A robot's wrist swings between two cheeks. This part is its right-hand journal, and a drive shaft runs through its middle. Distances run outward from the floor of a recess in the wrist's side.

- Wrist: a 54 mm bore, and six M4 threads on a 62 mm circle, in the floor of that recess, which is 71 mm across and 10 mm deep.
- The cheek's inner face is at 13 mm; screw heads must pass it.
- Outer support: ball bearing 40 × 52 × 7 mm, from 16 to 23 mm.
- Drive shaft: 15 mm across, in two bearings 15 × 28 × 7 mm, at 1 to 8 and 25 to 32 mm. A belt pulley starts at 32 mm, with a hub 18 mm across and 2 mm long before its wider flange.
- Grease behind the wrist's face must escape neither along the shaft, where a 15 × 24 × 7 mm lip seal is used, nor round the 54 mm bore.
- A gear hub 26 mm across reaches to 1 mm inside the recess floor.
- Load: up to 2.7 kN across the outer bearing.
- 200 a year.

Everything here is round and shares one axis, so it is turned from C45 bar. The hole circle is drilled in a jig afterwards.

A 54 mm pilot with 0.04 mm of play centres the part in the wrist, and an O-ring in a groove there holds the grease. The flange is 70 mm across and 7 mm thick. With 4 mm screw heads it ends at 11 mm, 2 mm short of the cheek.

Outside, a 43 mm shoulder sets the large bearing on its 40 mm press seat. Inside, two 28 mm seats hold the shaft's bearings, and the lip seal sits between them in a 24 mm bore. The inner seat also leaves 1 mm round the gear's hub.

The load bends the neck by 2.7 kN × 12.5 mm = 34 N m. A ring of 43 by 28 mm takes that at about 5 MPa, so the bearings set the sizes, not strength. Oil keeps off rust.

CAD program (CadQuery, mm):

```python
"""Trunnion. z runs outward, and the recess floor from which the brief measures lies at z = 4.

TRUNNION_SEAT, TRUNNION_AT and PULLEY_AT count from the wrist's middle.
"""

import cadquery as cq

FIT = 0.04
LEAD_IN = 0.5
TIGHT = 0.015
CORD_WIDTH = 2.6
CORD_DEPTH = 1.5
CLEARANCE = {3: 3.4, 4: 4.5, 5: 5.5, 6: 6.6, 8: 9, 10: 11, 12: 13.5, 16: 18}

BEARING_6808 = (40, 52, 7, 43.6, 44)
BEARING_6902 = (15, 28, 7, 19.2, 19.6)
SEAL_6 = (15, 24, 7)
TRUNNION_SEAT, TRUNNION_PILOT = 31, 54
TRUNNION_AT = 27
PULLEY_AT = 63

start = -1.5
seat = TRUNNION_SEAT - TRUNNION_AT
end = PULLEY_AT - TRUNNION_AT
pilot = (TRUNNION_PILOT - FIT) / 2
journal = (BEARING_6808[0] + TIGHT) / 2
bore = (BEARING_6902[1] - TIGHT) / 2
seal = SEAL_6[1] / 2
c = LEAD_IN

# A half section of (radius, z) points, with the outward corners chamfered
section = [
    # outside
    (pilot - c, start), (pilot, start + c),
    (pilot, seat),
    (35 - c, seat), (35, seat + c),
    (35, 11 - c), (35 - c, 11),
    (21.5, 11),
    (21.5, 20 - c), (21.5 - c, 20),
    (journal, 20),
    (journal, end - c), (journal - c, end),
    # inside
    (bore + c, end), (bore, end - c),
    (bore, 29),
    (10.75 + c, 29), (10.75, 29 - c),
    (10.75, 21 + c), (10.75 + c, 21),
    (seal, 21),
    (seal, 12 + c), (seal + c, 12),
    (bore, 12),
    (bore, start + c), (bore + c, start),
]

trunnion = cq.Workplane("XZ").polyline(section).close().revolve(360, (0, 0, 0), (0, 1, 0))

groove = (
    cq.Workplane("XY")
    .circle(TRUNNION_PILOT / 2 + 0.5)
    .circle(TRUNNION_PILOT / 2 - CORD_DEPTH)
    .extrude(CORD_WIDTH)
)

# Clearance holes under the face on which the heads bear
screws = (
    cq.Workplane("XY", origin=(0, 0, 11))
    .polarArray(62 / 2, 30, 360, 6)
    .circle(CLEARANCE[4] / 2)
    .extrude(-7)
)

result = trunnion.cut(groove).cut(screws)
```
